This conductor takes 694 A from the inner end of a transformer's low-voltage foil to a flexible link, in oil; 400 a year.

Datum is the coil's centre: x right, y rearward, z up. The foil is 490 mm high in a 520 mm coil, both centred; its inner face is at y = -135, over a 5 mm oil duct that is free for 53 mm about x = 0.

The link lies level on your part at z = 446.8. Its two M10 bolts, 35 mm apart on a line 17° clockwise from x, centre on (-50.3, -164.5) and need ±2.5 mm along it.

A brace at z = 360 to 390 holds it against y = -135, in a 76 mm notch about x = -45. Blocks stand beyond x = -85 up to z = 344.

A half-second fault brings 39 kA, peaking at 70 kA; the opposite conductor, 152 mm away, repels yours.

The conductor starts in a 5 mm duct and ends in a level joint, so I cut it from 4.76 mm copper and bend it once. It is welded along the foil's full 490 mm.

In the duct it is 44 mm wide, which leaves oil on both sides. That is 209 mm²: 3.3 A/mm² at full load, and 39,000 / 209 = 186 A/mm² in a fault, for an estimated rise of 115 K. Above the coil it widens to 70 mm, or 2.1 A/mm², and shifts to x = -45, into the brace. There it must resist 2 x 10⁻⁷ x 70,000² / 0.152 = 6.4 kN per metre.

The inner edge of the flare starts 20 mm higher than the outer. With both at one height, the slanting part would be only 31 mm wide; now it is 45.

The level flag is 80 mm wide, with 16 x 11 mm slots along the 17° line.

The model, in CadQuery:

```python
"""X1 bar."""

import cadquery as cq

SIDES = (-1, 1)
SKID_H = 88.9
FLOOR_T = 7.94
FLOOR_Z = SKID_H + FLOOR_T
LV_AZ = (-17, 17)
LV_Z = 988
STRIP_W = 250
CORE_BUILD = 75
WINDOW_H = 538
LOOP_H = WINDOW_H + 2 * CORE_BUILD
FRAME_T = 6.35
PAD_T = 6
PAN_HALF = LOOP_H / 2 + PAD_T  # from the core's middle to base and pan, which hold it between two pads
CORE_Z = FLOOR_Z + FRAME_T + PAN_HALF
COIL_H = 520
LV_COIL_H = 490
DUCT, HV_DUCT, TAIL_W = 5, 12, 44  # the LV bars' tails lie in the narrow ducts
EYE_W, EYE_L, EYE_R = 153, STRIP_W + 2, 3
COIL_BUILD = {"former": (4, 0), "lv inner": (13.5, DUCT), "barrier inner": (6, DUCT), "hv inner": (16.5, HV_DUCT),
              "hv outer": (16.5, HV_DUCT), "barrier outer": (6, HV_DUCT), "lv outer": (13.5, DUCT), "wrap": (1.85, DUCT)}  # build, end duct under it; the wrap fills the window
LAYER = {}  # inside width, length and corner radius, and build
for _k, (_name, (_build, _)) in enumerate(COIL_BUILD.items()):
    _rows = list(COIL_BUILD.values())
    _under, _ducts = sum(row[0] for row in _rows[:_k]), sum(row[1] for row in _rows[:_k + 1])
    LAYER[_name] = (EYE_W + 2 * _under, EYE_L + 2 * (_under + _ducts), _under + EYE_R + _ducts, _build)
INSIDE = {name: sizes[1] / 2 for name, sizes in LAYER.items()}
BAR_W = 70
BAR_T = 4.76
BAR_BEND = 5
BAR_X = 45
BAR_HOLE = 11
BAR_HOLE_PITCH = 35
FLARE_UP = COIL_H / 2 + 5
FLARE_LAG = 20  # of a flare's inner edge, so that the bar is nowhere narrower than its tail
LINK_DROP = 88
LINK_BOLT_AT = 172
FLAG_Z, FLAG_W, FLAG_Y, FLAG_SLOT = LV_Z - LINK_DROP, 80, (140, 195), 16


def bar_outline(side, start):
    """A bar seen flat on: its tail on the coil's middle, and from z = start a flare to that side."""
    tail, inner, outer = TAIL_W / 2, BAR_X - BAR_W / 2, BAR_X + BAR_W / 2
    corners = [(-tail, -COIL_H), (tail, -COIL_H), (tail, start), (outer, start + outer - tail), (outer, COIL_H), (inner, COIL_H),
               (inner, start + FLARE_LAG + inner + tail), (-tail, start + FLARE_LAG)]
    return (
        cq.Workplane("XZ")
        .polyline([(side * u, v) for u, v in corners]).close()
        .extrude(COIL_H, both=True)
        .edges("|Y").filter(lambda e: abs(e.Center().z) < COIL_H - 1)
        .fillet(BAR_BEND)
    )


def bent_bar(y, tip, top, side, start):
    """A bar that is welded across the foil's whole width, bent outward at the top, and flared to that side."""
    back, front = -y + BAR_T / 2, -y - BAR_T / 2
    return (
        cq.Workplane("YZ")
        .polyline([(back, -LV_COIL_H / 2), (back, top), (-tip, top), (-tip, top - BAR_T),
                   (front, top - BAR_T), (front, -LV_COIL_H / 2)]).close()
        .extrude(BAR_X + BAR_W, both=True)
        .edges(cq.selectors.NearestToPointSelector((0, front, top - BAR_T))).fillet(BAR_BEND)
        .edges("|X and >Y and >Z").fillet(BAR_BEND + BAR_T)
        .intersect(bar_outline(side, start))
    )


side = -1
y = INSIDE["lv inner"] - BAR_T / 2
tip = FLAG_Y[1]
flag = (FLAG_Y[0] + BAR_BEND, FLAG_Y[1])

top = FLAG_Z - CORE_Z
plate = (
    cq.Workplane("XY")
    .box(FLAG_W, flag[1] - flag[0], BAR_T, centered=(True, True, False))
    .translate((side * (BAR_X + (FLAG_W - BAR_W) / 2), -sum(flag) / 2, top - BAR_T))
)
slots = (
    cq.Workplane("XY", origin=(0, 0, top))
    .transformed(rotate=(0, 0, LV_AZ[side > 0]))
    .pushPoints([(s * BAR_HOLE_PITCH / 2, -LINK_BOLT_AT) for s in SIDES])
    .slot2D(FLAG_SLOT, BAR_HOLE)
    .extrude(-BAR_T)
)

result = bent_bar(y, tip, top, side, FLARE_UP).union(plate).cut(slots)
```
